An oil-throwing disc is riveted to the top of a motor's rotor. On one side it rests on balance weights 6.08 mm thick; on the other, two rivets cross an open gap that has to be filled so that the disc sits level.

- Rivets: steel, 4 mm diameter, 24.5 mm from the shaft's axis and 45° either side of the gap's middle.
- Below is a flat copper ring whose bore has a 19.5 mm radius; above is the 1.21 mm steel disc, 33 mm in radius. The part must not overhang the ring's bore.
- It sits opposite the balance weights, which give 1,240 g·mm, and should take away as little of that as possible.
- Clamping: up to 12.6 mm² × 400 MPa = 5.0 kN from each rivet.
- The rotor is heated to about 200 °C once, to shrink it onto its shaft. Later it runs at 2850 rpm in oil and helium.
- 300 a year.

Weight in this place works against the balance weights, so the part should be light; the heat of shrinking and the rivet's clamping speak against plastic. That leads to aluminium 6061-T6, as a plain sleeve drilled and parted from bar.

It is 6.08 mm long, the same as the balance weights, so the disc lies flat when the rivets are set.

The outside is 9 mm. Centred on the rivet, it comes to 20 mm from the shaft's axis, 0.5 mm clear of the ring's bore. The 4.5 mm bore slips over the rivet, but with 0.25 mm of play to each side, and the rivet has 0.1 mm more in the ring's 4.2 mm hole. The sleeve therefore stays at least 0.15 mm clear; with an outside of 9.53 mm it could overhang the ring's bore by 0.11 mm.

The section is 48 mm², so the strongest clamping gives 5,000 / 48 = 104 MPa, well below what this alloy bears.

Each sleeve weighs 0.78 g. The pair takes 2 × 0.78 × 24.5 × cos 45° = 27 g·mm from the balance, 2.2% of it; in steel it would be about 6%.

The model, in CadQuery:

```python
"""Slinger spacer."""

import cadquery as cq

THICK = 3.04
CLEAR = {3: 3.4, 4: 4.5, 5: 5.5, 6: 6.6, 8: 8.5}
WEIGHT_PLATES = (6, 2)
SLINGER_Z = WEIGHT_PLATES[1] * THICK
SPACER_D = 9  # stays clear of the ring's bore with all the play to one side

od = SPACER_D
inside = CLEAR[4]

result = cq.Workplane("XY").circle(od / 2).circle(inside / 2).extrude(SLINGER_Z)
```
